You're designing the centre block of a pipe camera's fork, which houses the roll motor and a board. Datum: roll axis, x forward from the back plate's rear face; y left, z up.
- Back plate: ends at x 4, flat; M3 screws (±26.5, 0), (0, ±28); 3 mm dowels (0, ±38). The roll hub comes through it on the axis, with a 41 mm ring to x 11.3 and a fork to x 19.5.
- Roll motor: seat at x 34, 4 mm pilot at (9, 15.6), M2 screws 6.8 to each side; 38 × 12 mm. It drives a gear on the axis, so centres matter.
- Board: 38 × 29 mm, M2 screws (±15.5, −17.5).
- Cheeks on y ±30: M3 at x 10 and 32, z ±30; 3 mm dowels x 21, z ±24. Right: 7 mm wire way (16, 12). Left: 5.5 × 7 mm press-in valve (17, −11).
- Ahead, a tilting module reaches back to x 42, its corners at z ±37.5.
- Outline: 94 mm round, flats at z ±45.

10 m of water. 200 a year.

Everything here hangs on positions: gear centres, cheeks in line, three sealed joints. One block of 6061-T6, milled on four sides and anodised, keeps them together.

The room is 42 × 46 mm with 4.5 mm corners and 30 mm deep, open to the rear, so motor and board go in from one side. Its floor is the motor's seat, and a reamed hole there takes the pilot 18 mm from the axis.

Side walls are 9 mm thick. Water doesn't ask for that; the 7 mm valve does. An O-ring groove runs round the room in the rear face, and a round one circles each side passage. The four rear screws lie outside their seal and need none of their own.

Pressed dowels locate back and cheeks; the M3 screws only clamp. The front ends at x 41, and its upper and lower edges are cut back 11 mm at 45°. The module's corner then passes with 3 mm to spare instead of 1.

CAD program (FreeCAD, mm):

```python
"""Camera body."""

import math
import FreeCAD as App
import Part
from FreeCAD import Vector

SIDES = (1, -1)  # left, right
FORE = Vector(1, 0, 0)
PITCH = {1.6: 0.35, 2: 0.4, 2.5: 0.45, 3: 0.5, 4: 0.7, 5: 0.8, 6: 1, 8: 1.25, 12: 1.5, 24: 1.5}
GROOVE_W = 2.7
GROOVE_DEEP = 1.5
CAMERA_GROOVE_W = 2.1
CAMERA_GROOVE_DEEP = 1.1
CAMERA_LAND = 1.8  # from the edge of a room to the middle of the cord round it
DOWEL_FIT = 0.02  # a dowel's hole is so much under size in the piece that keeps it, and so much over in the other
BODY_R, BODY_Y, BACK_T, BODY_FRONT, BODY_SLOPE, BODY_FLOOR = 47, 30, 4, 41, 14, 34
BODY_TOP = 45
BODY_ROOM = (42, 46, 4.5)
BACK_DOWELS, CHEEK_DOWELS, DOWEL_IN = [(0, t * 38) for t in SIDES], [(21, t * 24) for t in SIDES], 4.5
WAY_RING_R = 6.5
CHEEK_SCREWS = [(x, t * 30) for x in (10, 32) for t in SIDES]
FILL_PORT = (17, -11)
CROSS_WAY = (16, 12)
WAY_D = 7
COLLAR_SCREWS = [(26.5, 0), (-26.5, 0), (0, 28), (0, -28)]
FINE_M = 0.5
ROLL_GEAR_Z = 54
ROLL_PINION_Z = 18
ROLL_CENTRES = FINE_M * (ROLL_GEAR_Z + ROLL_PINION_Z) / 2
ROLL_ANGLE = 60
ROLL_AT = (ROLL_CENTRES * math.cos(math.radians(ROLL_ANGLE)), ROLL_CENTRES * math.sin(math.radians(ROLL_ANGLE)))
CAMERA_BOARD_Z = -7
CAMERA_BOARD_HOLES = [(s * 15.5, -10.5) for s in SIDES]


def inward(s):
    return Vector(0, -s, 0)


def sink(section, points, along):
    corners = [Vector(r, 0, z) for r, z in section]
    tool = Part.Face(Part.makePolygon(corners + corners[:1])).revolve(Vector(0, 0, 0), Vector(0, 0, 1), 360)
    turn = App.Rotation(Vector(0, 0, 1), along)
    return [tool.transformed(App.Placement(Vector(*p), turn).toMatrix()) for p in points]


def point_of(d, angle=140):
    """Height of a drill's point."""
    return d / 2 / math.tan(math.radians(angle / 2))


def drilled(points, along, d, depth):
    """Drilled holes."""
    return [Part.makeCylinder(d / 2, depth, Vector(*p), along) for p in points]


def reamed(points, along, d, depth, lead=0.3):
    """Blind holes for dowels and pilots; the drill goes deeper than the reamer."""
    r, core, below = d / 2, round(d - 0.2, 1), depth + 0.6
    mouth = [(r + lead, 0), (r, lead)] if lead else [(r, 0)]
    section = [(0, 0), *mouth, (r, depth), (core / 2, depth), (core / 2, below), (0, below + point_of(core))]
    return sink(section, points, along)


def tapped(points, along, d, depth):
    """Threads at their major diameter; a blind one has its tapping hole below it."""
    core, below = round(d - PITCH[d], 2 if d < 3 else 1), round(depth + 1.5 * PITCH[d] + 0.1, 2)
    end = [(core / 2, depth), (core / 2, below), (0, below + point_of(core))]
    return sink([(0, 0), (d / 2, 0), (d / 2, depth), *end], points, along)


def round_groove(at, along, r):
    outer = Part.makeCylinder(r + GROOVE_W / 2, GROOVE_DEEP, at, along)
    return outer.cut(Part.makeCylinder(r - GROOVE_W / 2, GROOVE_DEEP, at, along))


def body_room(depth, more=0.0):
    width, height, r = BODY_ROOM
    width, height = width + 2 * more, height + 2 * more
    room = Part.makeBox(depth, width, height, Vector(BACK_T, -width / 2, -height / 2))
    return room.makeFillet(r + more, [e for e in room.Edges if e.BoundBox.XLength > depth / 2])


def camera_groove(land):
    """O-ring groove along the outline of the room, sunk into the back."""
    outer = body_room(CAMERA_GROOVE_DEEP, land + CAMERA_GROOVE_W / 2)
    return outer.cut(body_room(CAMERA_GROOVE_DEEP, land - CAMERA_GROOVE_W / 2))


def camera_barrel(x0, x1, y0, y1):
    """A length of the round body, between two upright planes."""
    barrel = Part.makeCylinder(BODY_R, x1 - x0, Vector(x0, 0, 0), FORE)
    return barrel.common(Part.makeBox(x1 - x0, y1 - y0, 2 * BODY_TOP, Vector(x0, y0, -BODY_TOP)))


top = BODY_R + 1
body = camera_barrel(BACK_T, BODY_FRONT, -BODY_Y, BODY_Y)
for t in SIDES:
    corners = [(BODY_FRONT, t * (top - BODY_SLOPE)), (BODY_FRONT, t * top), (BODY_FRONT - BODY_SLOPE, t * top)]
    slope = Part.makePolygon([Vector(x, -BODY_Y, z) for x, z in corners + corners[:1]])
    body = body.cut(Part.Face(slope).extrude(Vector(0, 2 * BODY_Y, 0)))
body = body.cut(camera_groove(CAMERA_LAND))
body = body.cut(body_room(BODY_FLOOR - BACK_T))
for s, (x, z) in zip(SIDES, (FILL_PORT, CROSS_WAY)):
    body = body.cut(round_groove(Vector(x, s * BODY_Y, z), inward(s), WAY_RING_R))

holes = tapped([(BACK_T, y, z) for y, z in COLLAR_SCREWS], FORE, 3, 8)
holes += reamed([(BACK_T, y, z) for y, z in BACK_DOWELS], FORE, 3 - DOWEL_FIT, DOWEL_IN)
holes += reamed([(BODY_FLOOR, *ROLL_AT)], FORE, 4 + DOWEL_FIT, 2, 0)  # for the roll motor's pilot
holes += tapped([(BODY_FLOOR, ROLL_AT[0] + s * 6.8, ROLL_AT[1]) for s in SIDES] + [(BODY_FLOOR, y, CAMERA_BOARD_Z + z) for y, z in CAMERA_BOARD_HOLES], FORE, 2, 4.6)
for s in SIDES:
    holes += tapped([(x, s * BODY_Y, z) for x, z in CHEEK_SCREWS], inward(s), 3, 7.5)
    holes += reamed([(x, s * BODY_Y, z) for x, z in CHEEK_DOWELS], inward(s), 3 - DOWEL_FIT, DOWEL_IN)
holes += drilled([(CROSS_WAY[0], -BODY_Y, CROSS_WAY[1])], inward(-1), WAY_D, 9)
holes += drilled([(FILL_PORT[0], BODY_Y, FILL_PORT[1])], inward(1), 5.5, 9)  # for the check valve
for hole in holes:
    body = body.cut(hole)

result = body.removeSplitter()
Part.show(result)
```
